This part bolts a servo motor to its machine and holds the drive-end bearing. z runs rearward from the mounting face; sizes in mm.
- Machine: spigot 250 j6 × 5; four M16 in 18 holes, 300 circle, at 45°, heads behind.
- Shaft seal: 100 outside, z −3 to 7.
- Bearing: 120 outside, front at z 19, nipped by 0.03. Its steel cup, 160 outside, 120 bore, has its mouth at z 14; four M10 on radius 70, on the axes; 6 dowel at 22.5°.
- Spacer ring at z 92: cross-shaped, 274 across, ledges at 89; spigot 245.86 × 12 with O-ring; eight M10 on radius 137, 25° off the axes, heads sunk; 6 dowel at (76, −116).
- Brake inside: radius 109, z 48 to 90.
- Loads: 7,540 N on the bearing, 420 N m, 98 kg overhung.
- IP64; 400 a year.

The shield must carry 7,540 N from the bearing into four M16 screws and stay tight. At 400 a year, an A356 sand casting milled from both sides suits this hollow, ribbed form. Outside walls lean 1° and the inner room 2°.

The flange is 18 mm thick. A ring groove in its face leaves 8 mm over the inner floor, so the casting has no thick lump there. Eight ribs, 9 mm wide at the root, tie the floor to the outer wall.

A 119.97 mm pilot enters the cup. Aluminium grows more than steel, so it tightens when warm. Its end stands at z 19.03, which gives the nip. Since the pilot centres the cup, the dowel's hole is 6.2 mm and only sets the angle.

The counterbores for the cup's screws end at z 8, with 6 mm of metal behind them. Scoops at least 41 mm across leave room for the M16 heads.

The part in CadQuery (millimetres):

```python
"""Front shield."""

import math
import cadquery as cq

CLEARANCE = {3: 3.4, 4: 4.5, 5: 5.5, 6: 6.6, 8: 9, 10: 11, 12: 13}
DRILL_POINT = 140
DRAFT, POCKET_DRAFT = 1, 2
CAST_FILLET = 4
LEAD_IN = 1
BODY_HALF, CROWN_R = 137, 700
LEDGE, LEDGE_ROOT_R, EDGE_R = 89, 12, 3
RECESS_FACE, RECESS_HALF, RECESS_R = 133.5, 47, 10
FRONT_L = 92
SOCKET_D = 246
SOCKET_DEPTH = 12.5
TIE_R = 137
TIE_ANGLE = 25
TIE_SINK_D = 18
TIE_SINK = 15
DOWEL_D = 6
DOWEL_DEPTH = 9
DOWEL_AT = (76, -116)
SPIGOT_D, SPIGOT_H = 250, 5
MOUNT_CIRCLE, MOUNT_HOLE, MOUNT_SPOT_D, MOUNT_SPOT = 300, 18, 33, 2
FLANGE_T, FLANGE_CORNER_R = 18, 29
SCOOP_R = 22
FACE_GROOVE_D, FACE_GROOVE_FLOOR, FACE_BOSS_D, FACE_BOSS_H = 222, 4, 190, 4
SEAL_RIM_D, SEAL_RIM_H = 116, 1
FRONT_ROOM_D, FRONT_FLOOR, FRONT_PAD_D, FRONT_RIB_W, FRONT_RIB_TOP = 242, 12, 164, 9, 33
SEAL_D = 100
FRONT_BEARING, FRONT_BEARING_AT = (65, 120, 23), 19
RETAINER_BORE = 108
RETAINER_PILOT = 5
RETAINER_AT = FRONT_BEARING_AT - RETAINER_PILOT
BEARING_NIP = 0.03  # the pilot clamps the outer ring; the cup's mouth is faced to the measured bearing
RETAINER_SCREW_R, RETAINER_SCREW_AT = 70, 7
RETAINER_DOWEL_ANGLE = 22.5
RETAINER_DOWEL_HOLE = 6.2  # in the shield: the pilot centres the retainer, and the dowel only clocks it
SEALING_RING = (10.2, 15.9, 1)  # DIN 7603 A 10 x 16 under each retainer screw
SLIP_FIT = 0.03


def polar(radius, angle):
    return radius * math.cos(math.radians(angle)), radius * math.sin(math.radians(angle))


def rise(height, angle=DRAFT):
    """How far a drafted wall leans over that height."""
    return height * math.tan(math.radians(angle))


def quarter_turns(point, k):
    """The point turned k times by 90 degrees about the axis."""
    x, y = point
    return [(x, y), (-y, x), (-x, -y), (y, -x)][k]


TIE_PLACES = [polar(TIE_R, 90 * k + way * TIE_ANGLE) for k in range(4) for way in (-1, 1)]
MOUNT_PLACES = [polar(MOUNT_CIRCLE / 2, 45 + 90 * k) for k in range(4)]
RETAINER_PLACES = [polar(RETAINER_SCREW_R, 90 * k) for k in range(4)]
RETAINER_DOWEL_PLACE = polar(RETAINER_SCREW_R, RETAINER_DOWEL_ANGLE)


def turned(points):
    """A closed outline of (radius, z) points, revolved about z."""
    return cq.Workplane("XZ").polyline(points).close().revolve(360, (0, 0, 0), (0, 1, 0))


def turned_sketch(sketch):
    return cq.Workplane("XZ").placeSketch(sketch).revolve(360, (0, 0, 0), (0, 1, 0))


def drafted(section, height, grow):
    """A section drawn along z from the flange's top, its walls leaning in by the draft."""
    start = section(FLANGE_T, grow)
    end = section(FLANGE_T + height, grow - rise(abs(height)))
    return cq.Workplane(obj=cq.Solid.makeLoft([start, end], True))


def drill_tip(d):
    return d / 2 / math.tan(math.radians(DRILL_POINT / 2))


def dowel_hole(d, depth):
    """A reamed blind hole from z = 0 downward."""
    drill = d - 0.2
    return turned([(0, 0), (d / 2, 0), (d / 2, -depth), (drill / 2, -depth), (drill / 2, -depth - 1), (0, -depth - 1 - drill_tip(drill))])


def flange_section(z, grow=0):
    """The crowned square of the flange; grow moves all its walls outward."""
    reach, offset = CROWN_R - FLANGE_CORNER_R, CROWN_R - BODY_HALF
    centre = (math.sqrt(2 * reach**2 - offset**2) - offset) / 2
    lean = math.degrees(math.asin(centre / reach))

    def corner(angle):
        x, y = polar(FLANGE_CORNER_R + grow, angle)
        return centre + x, centre + y

    x, y = corner(lean)
    wire = cq.Workplane("XY", origin=(0, 0, z)).moveTo(x, -y)
    for k in range(4):
        wire = (
            wire.threePointArc(quarter_turns((BODY_HALF + grow, 0), k), quarter_turns((x, y), k))
            .threePointArc(quarter_turns(corner(45), k), quarter_turns((y, x), k))
        )
    return wire.wire().val()


def body_section(z, grow=0):
    """The cross-shaped section of the body; grow moves all its walls outward."""
    reach, edge_y = CROWN_R - EDGE_R, LEDGE - EDGE_R
    lean = math.degrees(math.asin(edge_y / reach))
    edge_x = polar(reach, lean)[0] - (CROWN_R - BODY_HALF)

    def edge(angle):
        x, y = polar(EDGE_R + grow, angle)
        return edge_x + x, edge_y + y

    ledge, root = LEDGE + grow, LEDGE + LEDGE_ROOT_R
    root_mid = root - polar(LEDGE_ROOT_R - grow, 45)[0]
    (x, y), (mid_x, mid_y) = edge(lean), edge((lean + 90) / 2)
    wire = cq.Workplane("XY", origin=(0, 0, z)).moveTo(root, -ledge)
    for k in range(4):
        wire = (
            wire.lineTo(*quarter_turns((edge_x, -ledge), k))
            .threePointArc(quarter_turns((mid_x, -mid_y), k), quarter_turns((x, -y), k))
            .threePointArc(quarter_turns((BODY_HALF + grow, 0), k), quarter_turns((x, y), k))
            .threePointArc(quarter_turns((mid_x, mid_y), k), quarter_turns((edge_x, ledge), k))
            .lineTo(*quarter_turns((root, ledge), k))
            .threePointArc(quarter_turns((root_mid, root_mid), k), quarter_turns((ledge, root), k))
        )
    return wire.wire().val()


def joint_socket(face, way):
    """The room that takes the spacer ring's spigot, with a lead-in for the O-ring."""
    r = SOCKET_D / 2
    return [(0, face), (r + LEAD_IN, face), (r, face + way * LEAD_IN), (r, face + way * SOCKET_DEPTH), (0, face + way * SOCKET_DEPTH)]


PILOT_D, PILOT_TOP, SEAL_RIM_AT = FRONT_BEARING[1] - SLIP_FIT, FRONT_BEARING_AT + BEARING_NIP, -FACE_BOSS_H - SEAL_RIM_H
SEAL_SEAT_END = RETAINER_AT - 4
RETAINER_SINK = FACE_BOSS_H + RETAINER_SCREW_AT + SEALING_RING[2]
FRONT_GROW = rise(FRONT_L - FLANGE_T)


def front_room():
    wall = FRONT_ROOM_D / 2
    floor_wall = wall - rise(FRONT_L - FRONT_FLOOR, POCKET_DRAFT)
    pad = FRONT_PAD_D / 2
    points = [(0, RETAINER_AT), (pad, RETAINER_AT), (pad + RETAINER_AT - FRONT_FLOOR, FRONT_FLOOR), (floor_wall, FRONT_FLOOR), (wall, FRONT_L), (0, FRONT_L), (0, RETAINER_AT)]
    return turned_sketch(cq.Sketch().polygon(points).vertices("<Y").fillet(CAST_FILLET))


def face_groove():
    lean = rise(FACE_GROOVE_FLOOR + SPIGOT_H, 10)
    out, inner = FACE_GROOVE_D / 2, FACE_BOSS_D / 2
    points = [(inner, -SPIGOT_H), (out, -SPIGOT_H), (out - lean, FACE_GROOVE_FLOOR), (inner + lean, FACE_GROOVE_FLOOR), (inner, -SPIGOT_H)]
    return turned_sketch(cq.Sketch().polygon(points).vertices(">Y").fillet(CAST_FILLET))


def front_ribs():
    return (
        cq.Workplane("XY", origin=(0, 0, FRONT_FLOOR - 1))
        .polarArray((FRONT_PAD_D + FRONT_ROOM_D) / 4 + 1, 22.5, 360, 8)
        .rect((FRONT_ROOM_D - FRONT_PAD_D) / 2 - 1, FRONT_RIB_W)
        .extrude(FRONT_RIB_TOP - FRONT_FLOOR + 1, taper=POCKET_DRAFT)
    )


def side_recesses():
    """The shallow recesses in two sides of the body, widening toward its front."""
    at = RECESS_FACE + 2 * RECESS_R
    section = (
        cq.Sketch()
        .push([(at, 0), (-at, 0)])
        .rect(4 * RECESS_R, 2 * (RECESS_HALF + RECESS_R))
        .reset()
        .vertices()
        .fillet(RECESS_R)
    )
    return cq.Workplane("XY", origin=(0, 0, FRONT_L)).placeSketch(section).extrude(FLANGE_T - FRONT_L, taper=DRAFT)


seal, relief = SEAL_D / 2, RETAINER_BORE / 2
body = drafted(body_section, FRONT_L - FLANGE_T, FRONT_GROW).cut(side_recesses())
for x, y in MOUNT_PLACES:
    scoop = cq.Solid.makeCone(SCOOP_R - FRONT_GROW, SCOOP_R, FRONT_L - FLANGE_T, cq.Vector(x, y, FLANGE_T), cq.Vector(0, 0, 1))
    body = body.cut(cq.Workplane(obj=scoop))

shield = (
    drafted(flange_section, -FLANGE_T, FRONT_GROW)
    .union(body)
    .union(turned([(0, -FACE_BOSS_H), (FACE_GROOVE_D / 2 - 8, -FACE_BOSS_H), (FACE_GROOVE_D / 2 - 8, -SPIGOT_H), (SPIGOT_D / 2 - LEAD_IN, -SPIGOT_H), (SPIGOT_D / 2, -SPIGOT_H + LEAD_IN), (SPIGOT_D / 2, 0), (0, 0)]))
    .cut(face_groove())
    .cut(front_room())
    .union(front_ribs())
    .cut(turned(joint_socket(FRONT_L, -1)))
)
# The rim round the shaft seal, the pilot of the retainer, and the seal's seat
shield = (
    shield
    .union(turned([(0, SEAL_RIM_AT), (SEAL_RIM_D / 2, SEAL_RIM_AT), (SEAL_RIM_D / 2, 0), (PILOT_D / 2, 0), (PILOT_D / 2, PILOT_TOP - 0.5), (PILOT_D / 2 - 0.5, PILOT_TOP), (0, PILOT_TOP)]))
    .cut(turned([(0, SEAL_RIM_AT), (seal + 1.5, SEAL_RIM_AT), (seal, SEAL_RIM_AT + 1.5), (seal, SEAL_SEAT_END), (relief, SEAL_SEAT_END), (relief, PILOT_TOP), (0, PILOT_TOP)]))
)
shield = (
    shield
    .copyWorkplane(cq.Workplane("XY", origin=(0, 0, FLANGE_T)))
    .pushPoints(MOUNT_PLACES)
    .cboreHole(MOUNT_HOLE, MOUNT_SPOT_D, MOUNT_SPOT)
    .copyWorkplane(cq.Workplane("YX"))
    .pushPoints(TIE_PLACES)
    .cboreHole(CLEARANCE[10], TIE_SINK_D, TIE_SINK)
    .copyWorkplane(cq.Workplane("YX", origin=(0, 0, -FACE_BOSS_H)))
    .pushPoints(RETAINER_PLACES)
    .cboreHole(CLEARANCE[10], TIE_SINK_D, RETAINER_SINK)
    .cut(dowel_hole(DOWEL_D, DOWEL_DEPTH).translate((*DOWEL_AT, FRONT_L)))
    .cut(dowel_hole(RETAINER_DOWEL_HOLE, DOWEL_DEPTH).translate((*RETAINER_DOWEL_PLACE, RETAINER_AT)))
)

result = shield
```
